The top of a robot's head comes off so that the screws inside can be reached, and this lid, 30 a year, closes it along a level seam that is 144 mm wide and runs from 77 mm in front of the neck's axis to 95 mm behind it. The head below has three posts for 2.9 mm tapping screws, one in the middle 62 mm in front of the axis and two at 52 mm to each side and 60 mm behind. A 1.1 kg helmet rests on top through a foam pad 120 mm across that needs at least 25 mm of thickness, and its shell lies 94 mm above the seam; it hides lid and seam in use.

Shell and foam leave 94 - 25 = 69 mm for the lid. A dome 61 mm high continues the skull's shape and gives the pad a round seat, which spreads the helmet's 11 N.

It is sintered in PA12 with a 2.5 mm wall, since 30 a year don't justify a mould, and painted like the head.

Since the helmet hides it, the lid can be screwed from above in plain sight. Each screw sits at the bottom of a 6.2 mm well, on a floor 3 mm above the seam, so a short screw is enough despite the dome's height. The wells run inside 11 mm posts that grow up into the dome and brace it. The front post stands away from the wall, so a 3 mm web at the seam ties its foot to the forehead.

CAD program (CadQuery, mm):

```python
"""Skull cap. z = 0 is the axis that the head nods about, 90 below the seam; x = y = 0 is the neck's axis, and the face looks to -y."""

import math
import cadquery as cq

SHELL_WALL = 2.5
SKULL = [(-44, -42, 42, -60, 54, 2.3), (-34, -48, 48, -71, 57, 2.2), (-15, -57, 57, -76, 63, 2.2), (5, -64, 64, -76, 74, 2.3), (30, -68, 68, -76, 86, 2.4), (55, -71, 71, -79, 93, 2.4), (85, -72, 72, -77, 95, 2.2)]
CROWN, SKULL_SPLIT = 66, 90  # height of the dome over the last row, and the seam under the helmet
CLEARANCE, COUNTERBORE = 3.4, 6.2
SKULL_SCREWS = ((0, -62), (-52, 60), (52, 60))


def eased(rows, count):
    """Rows at even steps, on curves that pass through the given ones and never overshoot them."""
    steps = [math.hypot(b[0] - a[0], max(abs(v - u) for u, v in zip(a[1:], b[1:]))) for a, b in zip(rows, rows[1:])]
    rates = [[(v - u) / h for u, v in zip(a, b)] for a, b, h in zip(rows, rows[1:], steps)]
    slopes = [rates[0], *([2 * p * q / (p + q) if p * q > 0 else 0 for p, q in zip(a, b)] for a, b in zip(rates, rates[1:])), rates[-1]]
    out = []
    for i in range(count):
        s, k = i * sum(steps) / (count - 1), 0
        while k < len(steps) - 1 and s > steps[k]:
            s, k = s - steps[k], k + 1
        t, h = s / steps[k], steps[k]
        out.append([(1 + 2 * t) * (1 - t) ** 2 * a + t * (1 - t) ** 2 * h * p + t * t * (3 - 2 * t) * b + t * t * (t - 1) * h * q for a, b, p, q in zip(rows[k], rows[k + 1], slopes[k], slopes[k + 1])])
    return out


def grown(rows, by):
    """The rows of a surface that lies so far outside; inside, if negative."""
    def lean(k, i):
        a, b = rows[max(k - 1, 0)], rows[min(k + 1, len(rows) - 1)]
        return min(math.hypot(1, (b[i] - a[i]) / (b[0] - a[0])), 3)
    return [(row[0], *(row[i] + by * lean(k, i) * (-1) ** i for i in range(1, 5)), row[5]) for k, row in enumerate(rows)]


def domed(rows, height):
    """The rows, closed by a dome over the last one."""
    h, u0, u1, v0, v1, n = rows[-1]
    u, v = (u0 + u1) / 2, (v0 + v1) / 2
    shares = [(math.sin(math.radians(a)), math.cos(math.radians(a))) for a in (15, 30, 45, 60, 72, 84)]
    return [*rows, *((h + height * s, u + (u0 - u) * c, u + (u1 - u) * c, v + (v0 - v) * c, v + (v1 - v) * c, 2 + (n - 2) * c) for s, c in shares)]


def oval_point(row, angle):
    h, u0, u1, v0, v1, n = row
    c, s = math.cos(math.radians(angle)), math.sin(math.radians(angle))
    reach = (abs(c) ** n + abs(s) ** n) ** (-1 / n)
    return cq.Vector((u0 + u1 + (u1 - u0) * reach * c) / 2, (v0 + v1 + (v1 - v0) * reach * s) / 2, h)


def oval(row):
    points = [oval_point(row, 45 + 15 * k) for k in range(24)]
    return cq.Wire.assembleEdges([cq.Edge.makeSpline(points, periodic=True, parameters=list(range(len(points) + 1)))])


FAR = 400  # beyond every piece


def skull(by):
    """A smooth solid through the rows."""
    rows = eased(domed(grown(SKULL, by), CROWN + by), 18)
    return cq.Workplane(obj=cq.Solid.makeLoft([oval(row) for row in rows]))


# A screw's hole goes through a floor at the seam, and the well over it reaches the skin.
floor, well = 3, 60
top = SKULL_SPLIT + floor + well

bosses = cq.Workplane("XY").pushPoints(SKULL_SCREWS).circle(11 / 2).extrude(top)
front = cq.Workplane("XY").pushPoints(SKULL_SCREWS[:1]).circle(19 / 2).extrude(SKULL_SPLIT + 3)
tip = cq.Workplane("XY").center(0, SKULL_SCREWS[0][1] - 8).circle(14 / 2).extrude(SKULL_SPLIT + 3)
cavity = skull(-SHELL_WALL).cut(bosses).cut(front).cut(tip)

above = cq.Workplane("XY", origin=(0, 0, SKULL_SPLIT)).box(2 * FAR, 2 * FAR, FAR, centered=(True, True, False))

cap = skull(0).intersect(above).cut(cavity)
cap = (
    cap.copyWorkplane(cq.Workplane("XY", origin=(0, 0, top)))
    .pushPoints(SKULL_SCREWS)
    .cboreHole(CLEARANCE, COUNTERBORE, well)
)

result = cap
```
